We need the inner wall of a medicine compartment in a delivery robot. It covers the closed back and both end walls, and keeps spills and hands away from the cables behind.

Datum: middle of the compartment floor, x toward the doors, z up.

- Frame posts: inner faces at y = ±230, centred on x = ±155. The floor is cut out round them, in to y = ±229.5. They rise to the roof, and between them, at x = ±155, a rail 30 mm wide runs from end to end at z = 891 to 921, where the roof begins. Across each end another rail lies outside y = ±230, with its top at z = 891; at the +y end, cables rise to the roof just behind it.
- Trays slide home to x = -173; there is over 70 mm of room behind that.
- Grooved tray walls, x = -170 to 170, stand against both end faces. M5 screws hold them to the posts through this part at x = ±155, z = 71, 281, 486, 641 and 841.
- A threshold bar, x = 170 to 180, closes the front of the floor. With this part it must form a watertight tub.

It is wiped daily with disinfectant. 60 a year.

The tray walls carry the load into the posts, so this is only a skin. I use 1 mm 5052 aluminium, laser cut, deburred, bent and anodised against disinfectant. Deburring matters most on the front edges, which stand bare 10 mm ahead of the tray walls, where hands and cloths pass.

A spill must find no seam, so back and ends are one sheet with two upright bends. The lower edge is then one continuous line to bond to the floor. At the posts only 0.5 mm of its thickness has floor under it, so the gaps and the posts' slots there are first filled with sealant, flush with the floor. The end faces lie against the posts at y = ±230 and run forward to x = 180, level with the threshold's front, so the bar can be bonded between them.

The back's inner face stands at x = -173.2. That leaves a tray 0.2 mm at home and makes the back its end stop. The height of 890 mm clears the rail by 1 mm. But over each end face that height alone would leave a slot 30 mm high and 280 mm wide under the roof, and fingers could reach the cables through it. So each end face has a tab from x = -138 to 138 that rises to z = 920, which leaves 2 mm to the rail on either side and 1 mm to the roof. Twenty 7 mm holes give the M5 screws 1 mm of play all round, for bends that fall a little off along x. That play is no help to the width of the back, which is drawn at the full 460 mm between the posts. So it is bent to 460 mm +0/-0.6, and the screws draw the end faces out to the posts.

CAD program (OpenSCAD, mm):

```openscad
// Liner. Here z = 0 lies 479 mm below the compartment floor; x and y start from the floor's middle, as in the brief.

$fn = 96;

SILL_Z = 480;
ROOF_Z = 1400;
POST_X = 155;
POST_Y = 245;
PROFILE = 30;
FLOOR_Z = SILL_Z - 1;
POST_IN = POST_Y - PROFILE / 2;
THRESHOLD_W = 10;
TRAY_W = 346;
LINER_T = 1;
RUNNER_W = 340;
PANEL_Z = [550, 965, 1320];
RUNNER_Z = [760, 1120];
TAB_HALF = POST_X - PROFILE / 2 - 2;  // the tabs rise between the rails under the roof

back = -TRAY_W / 2 - 0.2 - LINER_T;
front = RUNNER_W / 2 + THRESHOLD_W;
top = ROOF_Z - PROFILE - 1;
bend_r = LINER_T;  // inside radius
eps = 0.1;

// Rounded outline, drawn past the front so that only the back corners count.
module outline(inset, r) {
    offset(r = r) offset(delta = -r)
        translate([back + inset, -POST_IN + inset])
            square([front - back + 10, 2 * (POST_IN - inset)]);
}

// Bent sheet, open at the front.
module section() {
    difference() {
        outline(0, bend_r + LINER_T);
        outline(LINER_T, bend_r);
        translate([front, -POST_IN - 1])
            square([20, 2 * POST_IN + 2]);
    }
}

difference() {
    union() {
        translate([0, 0, FLOOR_Z])
            linear_extrude(top - FLOOR_Z) section();

        // tabs that keep fingers from the cables
        for (s = [-1, 1])
            translate([-TAB_HALF, s * (POST_IN - LINER_T / 2) - LINER_T / 2, top - eps])
                cube([2 * TAB_HALF, LINER_T, PROFILE + eps]);
    }

    for (x = [-POST_X, POST_X], z = concat(PANEL_Z, RUNNER_Z))
        translate([x, 0, z])
            rotate([90, 0, 0])
                cylinder(d = 7, h = 2 * POST_IN + 2, center = true);
}
```
